- A levelling rod keeps a robot's gripper horizontal. This piece anchors the rod's lower end to a sliding carriage.
- Datum: the arm's main pivot axis; x rearward, z up, y sideways from the middle.
- Carriage: 24 mm steel plate, top face at z = −75, free from x = −98 to 112 beside the pivot block. It can be reached from below only until it is bolted to its guide blocks: they cover its underside here, so screw heads must lie sunk in it.
- The pivot block and its end cover reach out to y = 129.5.
- Rod joint: a 19.98 mm pin at x = 152, z = 96. The rod's middle is at y = 110, and its spacer ends at y = 130.
- Rod force: 3.1 kN either way, near level at the worst.
- Any play tilts the gripper.
- Quantity: 300 a year.

The eye stands 171 mm above the carriage and 40 mm behind its edge, so the bracket is a flat plate leaning rearward from a long foot. It is laser-cut from 15 mm S235 and stands from y = 130 to 145, just outside the pivot block.

The foot is milled and uses the carriage from x = −8 to 112. Four M8 screws come up from below at 28 mm spacing into threads 18 mm deep, their heads sunk in the carriage; they are tightened before it goes on its guide blocks. The rod's 3.1 kN makes 530 N·m at the foot. The worse way is rearward, about the foot's rear end: the farthest screw then takes 530 × 98 / (14² + 42² + 70² + 98²) × 1,000 = 3.2 kN, small for an M8.

The front screw's hole sets where the foot starts. It is drilled 21.75 mm deep, toward the plate's sloping front edge: with a foot from x = 0 it would end 0.6 mm from that edge and could break through. Starting at x = −8 leaves 6 mm there.

The eye has 28 mm of outside radius round a 20 mm hole, reamed because play there would tilt the gripper. The foot is milled so that the hole's height holds.

The part in build123d (millimetres):

```python
"""Rod bracket, drawn flat from the arm's pivot axis: x rearward, y up (the brief's z); z runs outward from the inner face, at the brief's y = 130."""

import functools
import math
from build123d import *

REAR_CRANK = (152, 96)
PITCH = {3: 0.5, 4: 0.7, 5: 0.8, 6: 1, 8: 1.25, 10: 1.5, 12: 1.75, 16: 2, 20: 2.5}
TAP_DRILL = {3: 2.5, 4: 3.3, 5: 4.2, 6: 5, 8: 6.8, 10: 8.5, 12: 10.2, 16: 14}
PIVOT_H = 75
REACH_HALF = 112
FOOT_FRONT = -8                             # leaves 6 mm between the front screw's hole and the sloping edge
CRANK_BOLTS = (14, 42, 70, 98)
ROD_PIN = 20
CRANK_T = 15
X, Y, Z = Vector(1, 0, 0), Vector(0, 1, 0), Vector(0, 0, 1)


def at(x=0.0, y=0.0, z=0.0, way=Z, across=None):
    """A place whose z points along way."""
    return Plane((x, y, z), x_dir=across or (Y if abs(Vector(way).X) > 0.9 else X), z_dir=way).location


def outline(points):
    """A polygon; a third number rounds that corner."""
    with BuildSketch() as sketch:
        Polygon(*[p[:2] for p in points], align=None)
        for x, y, radius in (p for p in points if len(p) == 3):
            fillet(sketch.vertices().sort_by_distance((x, y, 0))[0], radius)
    face = sketch.face()
    return face if face.normal_at().Z > 0 else -face


def tangents(circles):
    """The lines that touch circles (x, y, r), taken anticlockwise, each with the next."""
    lines = []
    for (x0, y0, r0), (x1, y1, r1) in zip(circles, circles[1:] + circles[:1]):
        out = math.atan2(y1 - y0, x1 - x0) - math.acos((r0 - r1) / math.hypot(x1 - x0, y1 - y0))
        lines.append([(x + r * math.cos(out), y + r * math.sin(out)) for x, y, r in ((x0, y0, r0), (x1, y1, r1))])
    return lines


def laid_round(circles):
    """The outline of a band laid round circles (x, y, r)."""
    lines = tangents(circles)
    with BuildLine() as band:
        for (start, end), (onward, _), circle in zip(lines, lines[1:] + lines[:1], circles[1:] + circles[:1]):
            Line(start, end)
            if circle[2]:
                TangentArc(end, onward, tangent=Vector(end) - Vector(start))
    return Face(band.wire())


def section(points):
    """Half the section of a round piece about Z, from (radius, z); a third number chamfers that corner."""
    out = []
    for before, here, after in zip(points[-1:] + points, points, points[1:] + points[:1]):
        corner = Vector(here[:2])
        out += [corner + (Vector(p[:2]) - corner).normalized() * here[2] for p in (before, after)] if len(here) == 3 else [corner]
    return Plane.XZ * outline([(p.X, p.Y) for p in out])


def holes(diameter, points):
    """Through holes in a plate."""
    with Locations(*points):
        Hole(diameter / 2)


@functools.cache
def tap_shape(size, depth):
    core, drilled = TAP_DRILL[size] / 2, depth + 3 * PITCH[size]
    return Solid.revolve(section([(0, 0), (size / 2, 0), (size / 2, -depth), (core, -depth), (core, -drilled), (0, -drilled - core * math.tan(math.radians(31)))]), 360, Axis.Z)


def tapped(size, depth, places):
    """Blind tapped holes, drilled three pitches deeper than the thread."""
    add([place * tap_shape(size, depth) for place in places], mode=Mode.SUBTRACT)


with BuildPart() as part:
    extrude(laid_round([(FOOT_FRONT, -PIVOT_H, 0), (REACH_HALF, -PIVOT_H, 0), (*REAR_CRANK, 28), (60, 20, 15)]), CRANK_T)
    holes(ROD_PIN, [REAR_CRANK])
    tapped(8, 18, [at(x, -PIVOT_H, CRANK_T / 2, -Y) for x in CRANK_BOLTS])

result = part.part
```
